This propeller makes a small underwater vehicle dive and rise. It turns both ways and should push about equally in each.

It works in a moulded well through the float, 55.8 mm across at its narrowest, on a vertical shaft. The motor gives 0.05 N m at 3,200 rpm. We hope for about 6 N of thrust with the vehicle at rest.

A knurled steel bush, 11 mm across, is pressed in from above. Its straight part is 15 mm long, and above it a flange 12.5 mm across rests on the hub. The bush takes the clamping, so the propeller sees only torque and thrust. Below the hub sits a seal cartridge with a 15 mm head, 3 mm away.

Fresh and salt water, 0 to 50 °C. The yearly need is 200, and there is no money for a mould.

Without a mould, twisted blades are cheapest sintered from nylon powder; PA12 also takes up little water.

The motor's 0.05 N m at 3,200 rpm is 17 W. An ideal 45 mm propeller makes 9.7 N from that at rest, and two thirds of it, about 6 N, is a fair hope to be tested. At 45 mm the tips keep more than 5 mm from the well's moulded wall.

There are three blades of 45 mm pitch. Back and face have the same section, so that reversing costs little thrust. Each blade starts about 3.1 mm thick at its root inside the hub, thins toward the tip and is raked 8°.

The hub is 15 mm across and 15 mm long, the length of the bush. Its bore is finished to 10.92 mm, a press of 0.08 mm on the 11 mm bush, and the knurl carries the torque. That leaves a 2 mm wall round the bush. Sintering holds such a bore only to about ±0.2 mm, though. Sintered straight to size, it could come out up to 0.12 mm wider than the bush, and the propeller would then slip and slide down toward the cartridge. So the bore is sintered at 10.5 mm, as the model below has it, and then reamed to 10.92 mm. Even at its widest, 10.7 mm, it leaves the reamer 0.22 mm to cut. The hub's edges are rounded to 0.8 mm.

The part in CadQuery (millimetres):

```python
"""Lift propeller."""

import math
import cadquery as cq

hub_d, hub_z, hub_l = 15, 2, 15
bush_d = 11
bush_press = 0.08
bore_ream = 0.42  # left in the sintered bore, which is then reamed to 10.92
lift_prop_d = 45
blades = 3
lift_prop_pitch = 45
rake = 8
lift_blade_t = 3.4
BLADE = [(0, 0.24, 1), (0.2, 0.4, 0.9), (0.45, 0.8, 0.68), (0.75, 1, 0.5), (1, 0.7, 0.42), (1, 0.05, 0.4)]  # poles: share of the span, chord / radius, share of the root's thickness
SECTIONS = 40  # steps of the loft from root to tip


def blade(d, pitch, root_t):
    """A screw surface with the same section on back and face, as it works both ways."""
    root, tip = hub_d / 2 - 2.5, d / 2

    def poles(side, share, chord, thick):
        r, a, b = root + share * (tip - root), side * max(chord * d / 4, 1), side * thick * root_t / 2
        plane = cq.Plane(
            origin=(r, 0, hub_z + hub_l / 2 + (r - root) * math.tan(math.radians(rake))),
            xDir=(0, 2 * math.pi * r, pitch),
            normal=(1, 0, 0),
        )
        flat = [plane.toWorldCoords((u * a, v * b, 0)) for u, v in ((1, 0), (1, 0.9), (0, 1.25), (-1, 0.9), (-1, 0))]
        if share == 0 or chord == BLADE[-1][1]:
            return flat
        return [cq.Vector(r * math.cos(p.y / r), r * math.sin(p.y / r), p.z) for p in flat]

    nets = [[poles(side, *row) for row in BLADE] for side in (1, -1)]
    n = len(BLADE) - 1

    def section(t):
        """The closed section at t, from 0 at the root to 1 at the tip."""
        weights = [math.comb(n, i) * t**i * (1 - t) ** (n - i) for i in range(n + 1)]
        edges = []
        for net in nets:
            points = []
            for column in zip(*net):
                points.append(
                    cq.Vector(
                        sum(w * p.x for w, p in zip(weights, column)),
                        sum(w * p.y for w, p in zip(weights, column)),
                        sum(w * p.z for w, p in zip(weights, column)),
                    )
                )
            edges.append(cq.Edge.makeBezier(points))
        return cq.Wire.assembleEdges(edges)

    return cq.Solid.makeLoft([section(k / SECTIONS) for k in range(SECTIONS + 1)])


prop = (
    cq.Workplane("XY", origin=(0, 0, hub_z))
    .circle(hub_d / 2)
    .extrude(hub_l)
    .edges("%CIRCLE")
    .fillet(0.8)
)

lift_blade = cq.Workplane(obj=blade(lift_prop_d, lift_prop_pitch, lift_blade_t))
for i in range(blades):
    prop = prop.union(lift_blade.rotate((0, 0, 0), (0, 0, 1), 60 + i * 360 / blades))

bore = cq.Workplane("XY").circle((bush_d - bush_press - bore_ream) / 2).extrude(hub_z + 2 * hub_l)

result = prop.cut(bore)
```
